Two satellite antennas stand on round masts, 22 mm thick, at the left and right edges of a robot's head, and this part carries both masts. It lies on a 4 mm aluminium plate that has M4 threads 60 and 220 mm either side of the middle, and only 22 mm wide ears under the masts; the masts stand 256 mm either side of the middle, each with an M6 thread in its foot. At both ends the part passes under a cover through an opening 23 mm wide and 11 mm high. Somebody may push an antenna sideways with 100 N, 133 mm above the mast's foot. It works outdoors, and 20 are needed a year.

The push puts 100 × 133 = 13.3 N m into the mast's foot. The plate's own ears, 22 × 4 mm, would see about 227 MPa, close to yield. So a separate bar takes the moment inward to the screws.

I use nearly all of the opening: 22 mm wide and 10 mm thick. At the outer screw hole the section is 17.5 × 10 mm, and the stress falls to 46 MPa; at the mast's countersunk hole it is about 65.

The bar is a flat strip with round ends that follow the masts, 534 mm long, laser cut from 6061-T6 and black anodised. Four 4.5 mm holes take M4 screws into the plate. The masts' M6 screws come from below and are countersunk, because the bar must lie flat on the plate.

CAD program (build123d, mm):

```python
"""Mast bar. Lies across the head plate and carries both masts; the plate's ears only close the cover's openings under it.
x = 0 is the middle between the masts, y = -50 the bar's centre line, and z = 0 its underside."""

from functools import cache
from build123d import *

CLEAR = {2.5: 2.9, 3: 3.4, 4: 4.5, 5: 5.5, 6: 6.6}
SUNK_HEAD = 2.24  # ISO 10642 head over its thread
HEAD_SEAM = -50
MAST_X = 256
MAST_D = 22
MAST_BAR_T, MAST_BAR_SCREWS = 10, [(60, HEAD_SEAM), (220, HEAD_SEAM)]
Z = Vector(0, 0, 1)


def on(point, normal, x_dir=None):
    """A place at point whose z looks along normal."""
    return Plane(point, x_dir=x_dir, z_dir=normal).location


def both(points):
    """Points and their mirror images across x = 0."""
    return [(side * p[0], *p[1:]) for p in points for side in (1, -1)]


def turned(*profile):
    """A solid of revolution about z, from (radius, z) corners."""
    with BuildPart() as solid:
        with BuildSketch(Plane.XZ):
            Polygon(*profile, align=None)
        revolve(axis=Axis.Z)
    return solid.part


@cache
def sunk_hole(d, depth):
    """The room of a countersunk screw from z = 0 down."""
    head, hole = SUNK_HEAD * d / 2 + 0.1, CLEAR[d] / 2
    return turned((0, 0), (head, 0), (hole, hole - head), (hole, -depth), (0, -depth))


def holes(points, d):
    """Round holes, to take out of a sketch."""
    with BuildSketch() as circles:
        with Locations(*points):
            Circle(d / 2)
    return circles.sketch


MASTS = both([(MAST_X, HEAD_SEAM)])

with BuildPart() as bar:
    with BuildSketch():
        with Locations((0, HEAD_SEAM)):
            SlotCenterToCenter(2 * MAST_X, MAST_D)
        add(holes(both(MAST_BAR_SCREWS), CLEAR[4]), mode=Mode.SUBTRACT)
    extrude(amount=MAST_BAR_T)
    with Locations(*[on((x, y, 0), -Z) for x, y in MASTS]):
        add(sunk_hole(6, MAST_BAR_T), mode=Mode.SUBTRACT)

result = bar.part
```
